Four of these carry a heat sink above a circuit board and take its hold-down screws; 80,000 a year.

Heights are in mm from the board's component face, on the post's axis. The sink's flat underside rests at 4.7 and has a 3.4 hole there. A screw comes down through it: 3.0 shank, shoulder to seat at 1.2, then 2.0 of M2 thread. A DIN 6799 clip, size 1.9, sits on the shank between 2.0 and 2.5, and must rise freely to the sink when the screw is undone. It is 4.5 across when free and up to 4.8 as fitted.

The board is 1.57 thick with a plated 3.4 hole. A drive's edge passes 3.25 from the axis, and the board's edge is 2.9 away. A spring presses the sink down with up to 8.3 N. Tightening puts 0.2 N m on the post. It works in a warm, dry server.

The clip has to disappear inside the post when the screw is tight, so the post becomes a cup. Its bore is 5.1, with a 5.4 mouth to lead the clip in. That leaves 0.15 round the largest clip, of 4.8; a bore of 4.8 would leave 0.15 round a clip of 4.5 but nothing round that one, which could jam. The wall is 0.35. The outside is 5.8, which clears the drive by 0.35.

The sink lies on the rim and the screw's shoulder on the floor at 1.2. The spring's force therefore closes through the cup. On about 3.5 mm² of rim, 8.3 N is only 2.4 MPa.

I turn it from C360 brass and tin it for soldering. A 3.2 spigot, 1.5 long, leaves 0.1 all round for solder. The 4.2 foot is narrower than the cup, so a fillet can form under it. At 20 MPa in the solder, the spigot holds about 15 mm² x 1.6 mm x 20 MPa = 0.48 N m, against 0.2; this is to be tested. The M2 thread runs right through, so chips and flux can escape.

CAD program (CadQuery, mm):

```python
"""Post. The sink lies on its rim and the screw's shoulder on its floor, so the spring's spare force never reaches board or drives."""

import cadquery as cq

SINK_Z = 4.7
M2 = 2.0
M2_MOUTH = 2.2
POST_D, POST_BORE, POST_MOUTH, POST_FLOOR = 5.8, 5.1, 5.4, 1.2  # a cup for the clip, which clears a 22110 drive's edge
FOOT_D = 4.2
FOOT_H = 0.6
SPIGOT_D = 3.2
SPIGOT_L = 1.5

foot = cq.Workplane("XY").circle(FOOT_D / 2).extrude(FOOT_H)
spigot = cq.Workplane("XY").circle(SPIGOT_D / 2).extrude(-SPIGOT_L)

post = (
    cq.Workplane("XY", origin=(0, 0, FOOT_H))
    .circle(POST_D / 2)
    .extrude(SINK_Z - FOOT_H)
    .union(foot)
    .union(spigot)
    .faces(">Z")
    .workplane()
    .cskHole(POST_BORE, POST_MOUTH, 90, depth=SINK_Z - POST_FLOOR)
    .faces(">Z")
    .workplane(offset=POST_FLOOR - SINK_Z)
    .cskHole(M2, M2_MOUTH, 90)
)

result = post
```
